A cover closes the rear of a servo motor over its encoder and carries a circuit board and a signal socket. z runs rearward from the joint, y up.
- Motor: round pilot 76.9 x 5 with an O-ring in it; four M4 screws on an 88 circle, 38° above and below the horizontal on both sides.
- Encoder: 58 across, reaching z = 15.
- Board: 66 across, 1.6 thick, rear face at z = 26, three M3 screws from the front on a 53 circle at 30°, 150° and 270°. It gives off about 1 W and should lose it to the cover.
- Socket: stands upright at z = 16 on a flat 42 above the axis. Flange 24 along the shaft by 36 across, two M3 screws 29 apart across, a 16.6 square body hanging 7.5 down, O-ring under the flange.
- IP64, about 100 °C.
- No longer than 45, within a 105 circle. We need 12,000 a year.

Heat and sealing both speak for metal, and the yearly number for a die: A380, cast as a cup 84 mm across and 35 long with a 3 mm end wall. The mouth is then faced and bored to 77 for the pilot, with a chamfer that leads the O-ring in.

Three bosses come down from the end wall to z = 26. They hold the board and take its heat into the casting. In front of it, the encoder's 58 mm has room inside the 77 bore.

The socket needs a flat on a round cup, so a pad is cast on top and milled level at 42. A 17 mm square window lets the socket's body hang through. Its two M3 holes are blind, drilled 5.7 deep where the pad is about 7 thick, so no water can follow the threads. The four M4 screws pass through ears 11 mm high, outside the O-ring, with flutes behind them for heads and key.

The part in FreeCAD (millimetres):

```python
"""Encoder cover."""

import math
import FreeCAD as App
import Part
from FreeCAD import Vector

AXIS_HEIGHT = 63
FRAME = 2 * AXIS_HEIGHT
COVER_LENGTH = 35
STOCK = 0.5
LEAD_IN = 0.5
TAP_DRILL = {3: 2.5, 4: 3.3, 5: 4.2, 8: 6.8}
COVER_D, COVER_TAPER, FLUTE_R, FLUTE_DRAFT, SCREW_FLUTE_TURN, SIDE_FLUTE_TURN = 84, 1, 4, 3, 38, 6
COVER_WALL, COVER_BEVEL, COVER_PCD, COVER_EAR_HIGH = 3, 6, 88, 11
COVER_PILOT_D = 77
COVER_PILOT_HIGH = 5
SOCKET_Z = 16
SOCKET_PAD_TOP = 42
SOCKET_PAD_WIDTH, SOCKET_PAD_LENGTH, SOCKET_FLANGE, SOCKET_SCREWS, SOCKET_TAPPED, SOCKET_DRILLED = 38, 29, (24, 36), 29, 4.3, 5.7
SOCKET_WAY = 17
SOCKET_WAY_R = 2.5
SOCKET_TAIL = 7.5
BOARD_PCD = 53
BOARD_Z = 26
BOARD_TAPPED = 5.2
BOARD_DRILLED = 6.6


def turned(point, degrees):
    """A point of the cross-section, turned about the shaft."""
    c, s = math.cos(math.radians(degrees)), math.sin(math.radians(degrees))
    return (point[0] * c - point[1] * s, point[0] * s + point[1] * c)


def bolt_circle(diameter, count, start):
    return [turned((diameter / 2, 0), start + 360 * k / count) for k in range(count)]


def round_about(shape, r, turns):
    """Copies so far from the shaft, each with its x outward."""
    moved = shape.translated(Vector(r, 0, 0))
    return [moved.rotated(Vector(0, 0, 0), Vector(0, 0, 1), turn) for turn in turns]


def lean(length, degrees):
    return length * math.tan(math.radians(degrees))


COVER_TURNS = [half + side * SCREW_FLUTE_TURN for half in (0, 180) for side in (1, -1)]
COVER_HOLES = [turned((COVER_PCD / 2, 0), turn) for turn in COVER_TURNS]
BOARD_HOLES = bolt_circle(BOARD_PCD, 3, 30)


def lathe(*points):
    """Half a section, as (radius, z), revolved about z."""
    outline = [Vector(r, 0, z) for r, z in points]
    section = Part.Face(Part.makePolygon(outline + outline[:1]))
    return section.revolve(Vector(0, 0, 0), Vector(0, 0, 1), 360)


def round_rims(solid, radius):
    """Round the rims of a lathe part, all but the one at its open end."""
    rims = [e for e in solid.Edges if e.CenterOfMass.z > 1 and isinstance(e.Curve, Part.Circle)]
    return solid.makeFillet(radius, rims)


def slot_wire(spacing, r, z):
    a = spacing / 2
    return Part.Wire([
        Part.LineSegment(Vector(-a, -r, z), Vector(a, -r, z)).toShape(),
        Part.Arc(Vector(a, -r, z), Vector(a + r, 0, z), Vector(a, r, z)).toShape(),
        Part.LineSegment(Vector(a, r, z), Vector(-a, r, z)).toShape(),
        Part.Arc(Vector(-a, r, z), Vector(-a - r, 0, z), Vector(-a, -r, z)).toShape(),
    ])


def drafted_slot(spacing, width, z, high, taper):
    """A slot-shaped block that narrows upward by its taper."""
    r = width / 2
    return Part.makeLoft([slot_wire(spacing, r, z), slot_wire(spacing, r - lean(high, taper), z + high)], True, True)


def blind_hole(diameter, deep, drill, drilled):
    """A tapped or reamed hole over its deeper drilling, from z = 0 downward."""
    return lathe((0, 0), (diameter / 2, 0), (diameter / 2, -deep), (drill / 2, -deep), (drill / 2, -drilled), (0, -drilled - lean(drill / 2, 20)))


def encoder_cover_casting():
    outside, inside, ceiling = COVER_D / 2, COVER_PILOT_D / 2 - 0.3, COVER_LENGTH - COVER_WALL
    cup = lathe((0, -STOCK), (outside, -STOCK), (outside - COVER_TAPER, COVER_LENGTH - COVER_BEVEL), (outside - COVER_TAPER - COVER_BEVEL, COVER_LENGTH), (0, COVER_LENGTH))
    # the seam of the wall falls behind a screw
    cup = round_rims(cup, 3).rotated(Vector(0, 0, 0), Vector(0, 0, 1), SCREW_FLUTE_TURN)
    ear = drafted_slot(8, 10, -STOCK, COVER_EAR_HIGH + STOCK, 1.5)
    casting = cup.fuse(round_about(ear, COVER_PCD / 2 - 4, COVER_TURNS)).removeSplitter()
    # flutes behind the four screws, and one along each side
    flute = drafted_slot(2 * FLUTE_R, 2 * FLUTE_R, COVER_EAR_HIGH, COVER_LENGTH - COVER_EAR_HIGH, -FLUTE_DRAFT)
    casting = casting.cut(round_about(flute, COVER_PCD / 2 + FLUTE_R, [*COVER_TURNS, SIDE_FLUTE_TURN, 180 - SIDE_FLUTE_TURN])).removeSplitter()
    # the socket's pad narrows behind its two screws
    sections = []
    for z, width in ((-STOCK, SOCKET_PAD_WIDTH), (SOCKET_Z + 3, SOCKET_PAD_WIDTH - 1), (SOCKET_PAD_LENGTH, SOCKET_FLANGE[0])):
        x, top = width / 2, SOCKET_PAD_TOP + 0.8 - lean(z + STOCK, 1)
        sections.append(Part.makePolygon([Vector(-x, top - 12, z), Vector(x, top - 12, z), Vector(x, top, z), Vector(-x, top, z), Vector(-x, top - 12, z)]))
    casting = casting.fuse(Part.makeLoft(sections, True, True)).removeSplitter()
    hollow = lathe((0, -STOCK), (inside, -STOCK), (inside - 1.2, ceiling - 4), (inside - 5.2, ceiling), (0, ceiling))
    casting = casting.cut(round_rims(hollow, 2)).removeSplitter()
    high = ceiling - BOARD_Z
    bosses = [Part.makeCone(7.5 / 2, 7.5 / 2 - lean(high, 4), high, Vector(x, y, ceiling), Vector(0, 0, -1)) for x, y in BOARD_HOLES]
    return casting.fuse(bosses).removeSplitter()


bore = COVER_PILOT_D / 2
pad = App.Placement(Vector(0, SOCKET_PAD_TOP, SOCKET_Z), App.Rotation(Vector(1, 0, 0), -90))

cover = encoder_cover_casting()
cover = cover.cut(lathe((0, -5), (FRAME, -5), (FRAME, 0), (bore + LEAD_IN, 0), (bore, 1), (bore, COVER_PILOT_HIGH + 0.5), (0, COVER_PILOT_HIGH + 0.5)))
cover = cover.cut([Part.makeCylinder(4.5 / 2, COVER_EAR_HIGH, Vector(x, y, 0)) for x, y in COVER_HOLES])

board_hole = blind_hole(3, BOARD_TAPPED, TAP_DRILL[3], BOARD_DRILLED)
upward = App.Rotation(Vector(1, 0, 0), 180)
cover = cover.cut([board_hole.transformed(App.Placement(Vector(x, y, BOARD_Z), upward).toMatrix()) for x, y in BOARD_HOLES])

cover = cover.cut(Part.makeCylinder(FRAME / 2, 5, pad.Base, Vector(0, 1, 0)))
way = Part.makeBox(SOCKET_WAY, SOCKET_TAIL, SOCKET_WAY, Vector(-SOCKET_WAY / 2, SOCKET_PAD_TOP - SOCKET_TAIL, SOCKET_Z - SOCKET_WAY / 2))
way = way.makeFillet(SOCKET_WAY_R, [e for e in way.Edges if e.BoundBox.YLength > 1])
cover = cover.cut(way)

socket_hole = blind_hole(3, SOCKET_TAPPED, TAP_DRILL[3], SOCKET_DRILLED)
cover = cover.cut([socket_hole.transformed((pad * App.Placement(Vector(x, y, 0), App.Rotation())).toMatrix()) for x, y in bolt_circle(SOCKET_SCREWS, 2, 0)])

result = cover.removeSplitter()
Part.show(result)
```
